The top plate of a laboratory sampler's drum closes a 2 mm aluminium wall and carries a turning sample rack and a lift tower; 300 are needed a year, and acids may be spilled on it. From the rack's axis (x right, y back), the wall's inside is a half circle of 126 mm radius in front, then runs straight back to y = 326, where two returns leave a 206 mm gap; a 50 mm bearing collar comes up at the axis, with M4 threads in its flange at (±33.5, 0) and (0, ±33.5), and six M4 posts stand below at (±80, -65), (±108, 120) and (±108, 300). The tower's 80 × 50 mm foot has M5 threads at (±32, 196.5) and (±32, 224.5), with a 42.3 mm square motor hanging below it at y = 210.5 whose plug points right, and at worst it pulls about 200 N on each front screw; two M8 hose connectors and a cable bundle also pass through.

The plate must close the drum, hold the tower stiffly and be easy to wipe. I laser-cut it from 4 mm 5052, which welds well to the wall, and powder coat the two together. The outline stays 0.1 mm inside the wall for a close weld gap, and a 205 mm tongue fills the space between the returns.

An M4 countersink is 2.2 mm deep, so 4 mm leaves 1.8 mm under the heads; 3 mm would leave only 0.8 mm. Flush heads hold no puddles. The collar's hole is 50.3 mm, a close fit that leaves little room for liquid.

The motor's opening is 45.3 mm square, with a bay on the right that lets its plug through. The hose holes are 8.3 mm, at (86, 240) and (-108, 240), beside the tower. A 22 mm grommet hole at (0, 292) takes the cables behind the tower's foot.

CAD program (build123d, mm):

```python
"""Deck."""

import math
from collections import namedtuple
from build123d import *

UP = (0, 0, 1)
DOWN = (0, 0, -1)
PITCH = {2: 0.4, 3: 0.5, 4: 0.7, 5: 0.8, 6: 1, 8: 1.25, 12: 1.75}  # ISO metric coarse
CLEARANCE = {2: 2.4, 3: 3.4, 4: 4.5, 5: 5.5}
LEAD_IN = 0.4
BEND_R = 3
motor_side = 42.3
bulkhead_hole = 8.3
drum_r = 128
drum_rear = 328
wall_t = 2
wall_return = 25
deck_t = 4
pillar_xy = [(s * x, y) for x, y in ((80, -65), (108, 120), (108, 300)) for s in (-1, 1)]
rinse_xy, drain_xy, grommet_xy, grommet_d = (86, 240), (-108, 240), (0, 292), 22
housing_collar = 50
housing_screw_r = 33.5
tower_y = 180
front_t = 3
block_front = 27.5
lift_y = tower_y + front_t + block_front
block_bolt_xy = [(x, y) for x in (-32, 32) for y in (-14, 14)]


def outline(points):
    """A face through points (u, v); a third number rounds that corner or, if negative, chamfers it."""
    if sum(a[0] * b[1] - b[0] * a[1] for a, b in zip(points, points[1:] + points[:1])) < 0:
        points = points[::-1]
    with BuildSketch() as sketch:
        Polygon(*[p[:2] for p in points], align=None)
        for u, v, size in (p for p in points if len(p) > 2 and p[2]):
            corner = sketch.vertices().sort_by_distance((u, v, 0))[0]
            fillet(corner, size) if size > 0 else chamfer(corner, -size)
    return sketch.sketch


def ring(r, count, start=0):
    """Points spaced evenly round a circle."""
    return [(r * math.cos(a), r * math.sin(a)) for a in (math.radians(start + 360 * k / count) for k in range(count))]


def top(points, z):
    """Mouths in a face that looks up; the next function does the same for a face that looks down."""
    return [(x, y, z) for x, y in points], UP


def under(points, z=0):
    return [(x, y, z) for x, y in points], DOWN


Holes = namedtuple("Holes", "kind d at out depth blind head sink", defaults=(False, 0, 0))


def drilled(d, mouths, depth, blind=False):
    return Holes("drilled", d, *mouths, depth, blind)


def clear(m, mouths, depth):
    return drilled(CLEARANCE[m], mouths, depth)


def sunk(m, mouths, depth):
    """For ISO 10642 screws."""
    return Holes("sunk", CLEARANCE[m], *mouths, depth, head=round(2.24 * m, 2))


def hole_section(h):
    """Half the section of one hole, as (radius, depth)."""
    r, point = h.d / 2, math.tan(math.radians(31))
    if h.kind == "port":
        return [(r, 0), (r, h.depth - 2), (r - 0.5, h.depth - 2), (r - 0.5, h.depth), (0, h.depth)]
    mouth = {"sunk": [(h.head / 2, 0), (r, h.head / 2 - r)], "counterbored": [(h.head / 2, 0), (h.head / 2, h.sink), (r, h.sink)], "reamed": [(r + LEAD_IN, 0), (r, LEAD_IN)], "seat": [(r + LEAD_IN, 0), (r, LEAD_IN)]}.get(h.kind, [(r, 0)])
    if h.kind == "tapped" and h.blind:
        core, deep = r - PITCH[h.d] / 2, h.depth + 3 * PITCH[h.d]
        return [*mouth, (r, h.depth), (core, h.depth), (core, deep), (0, deep + core * point)]
    return [*mouth, (r, h.depth), (0, h.depth + r * point * (h.kind == "drilled" and h.blind))]


def drill(holes):
    """Cuts a table of holes into the part that is being built."""
    for h in holes.values():
        cutter = Solid.revolve((Plane.XZ * outline([(0, 0), *((r, -z) for r, z in hole_section(h))])).face(), 360, Axis.Z)
        with Locations(*[Plane(p, z_dir=h.out).location for p in h.at]):
            add(cutter, mode=Mode.SUBTRACT)


def u_shape(r, rear, corner):
    """The drum's plan: round in front, with straight sides."""
    with BuildSketch() as plan:
        add(outline([(-r, 0), (r, 0), (r, rear, corner), (-r, rear, corner)]))
        Circle(r)
    return plan.sketch


def drum_inside(gap):
    """What fills the drum's wall, with a tongue between its returns."""
    with BuildSketch() as plan:
        add(u_shape(drum_r - wall_t - gap, drum_rear - wall_t - gap, BEND_R))
        with Locations((0, drum_rear - 5 - gap)):
            Rectangle(2 * (drum_r - wall_return - 0.5), 10)
    return plan.sketch


deck_holes = {
    "pillars": sunk(4, top(pillar_xy, deck_t), deck_t),
    "housing": sunk(4, top(ring(housing_screw_r, 4), deck_t), deck_t),
    "tower": clear(5, under([(x, lift_y + y) for x, y in block_bolt_xy]), deck_t),
    "hose fittings": drilled(bulkhead_hole, top([rinse_xy, drain_xy], deck_t), deck_t),
}

with BuildPart() as deck:
    with BuildSketch():
        add(drum_inside(0.1))
        Circle(housing_collar / 2 + 0.15, mode=Mode.SUBTRACT)
        with Locations((0, lift_y)):
            RectangleRounded(motor_side + 3, motor_side + 3, 2, mode=Mode.SUBTRACT)
            with Locations((motor_side / 2, 0)):
                RectangleRounded(13, 18, 2, mode=Mode.SUBTRACT)  # lets the lift motor's plug pass
        with Locations(grommet_xy):
            Circle(grommet_d / 2, mode=Mode.SUBTRACT)
    extrude(amount=deck_t)
    drill(deck_holes)

result = deck.part
```
